- Insulates one coil side from the steel of its stator slot.
- Slot, with radii from the shaft axis: 180 mm long. Flat sides open outward at 15° to each other, 6.7 apart at radius 49.6. The round bottom reaches 74.6. The mouth toward the bore is 2.6 wide.
- Coil side: 108 enamelled wires of 1 mm, drawn in through the mouth after this part is in place.
- A separate closing strip follows, inside this part, with sides reaching to radius 54.5.
- Up to 750 V DC between wire and steel, also round the slot's ends.
- Slot wall up to 130 °C; all is soaked in resin afterwards.
- Every tenth of a millimetre here costs copper and cooling.
- 96,000 a year.

The slot's shape sets the outline, which leaves thickness, length and the open side to decide.

- A laminate of PET film between aramid papers, 0.25 thick, sees 750 / 0.25 = 3 kV/mm, well within what it stands, and it is tough enough for wires being dragged over it. It is class F, good for 155 °C, which leaves a margin over the 130 °C asked for.
- The blank is a plain rectangle, die cut and folded hot round a form into a U. The round slot bottom means no sharp crease.
- It is 186 long. The 3 mm beyond each end of the steel keeps the wires off the slot's edges and lengthens the surface path.
- The U opens toward the bore, so the coil can be drawn in. Its legs start at radius 49.7, just behind the tooth tips, and so overlap the closing strip by 4.8.
- It has 0.08 of play all round, which the resin fills.

CAD program (OpenSCAD, mm):

```openscad
// Slot liner.

$fn = 96;

STACK_L = 180;
SLOTS = 24;
TOOTH_W = 6.5;
SLOT_TOP = 49.6;
SLOT_BOTTOM = 74.5;
LINER_T = 0.25;
LINER_TOP = 49.7;
LINER_CUFF = 3;

function polar(radius, degrees) = radius * [cos(degrees), sin(degrees)];

SLOT_LEAN = 180 / SLOTS;
SLOT_CENTRE = (SLOT_BOTTOM + TOOTH_W / 2) / (1 + sin(SLOT_LEAN));
SLOT_R = SLOT_BOTTOM - SLOT_CENTRE;

function slot_half_width(radius, inset = 0) =
    radius * tan(SLOT_LEAN) - (TOOTH_W / 2 + inset) / cos(SLOT_LEAN);

// The slot along x from the radius top outward, drawn in by inset.
module slot_body(top, inset = 0) {
    side = slot_half_width(top, inset);
    sweep = 90 + SLOT_LEAN;
    steps = 2 * ceil($fn * sweep / 360);
    polygon(concat(
        [[top, side], [top, -side]],
        [for (i = [0 : steps])
            [SLOT_CENTRE, 0] + polar(SLOT_R - inset, sweep * (2 * i / steps - 1))]
    ));
}

linear_extrude(height = STACK_L + 2 * LINER_CUFF)
    difference() {
        slot_body(LINER_TOP);
        slot_body(SLOT_TOP, LINER_T);
    }
```
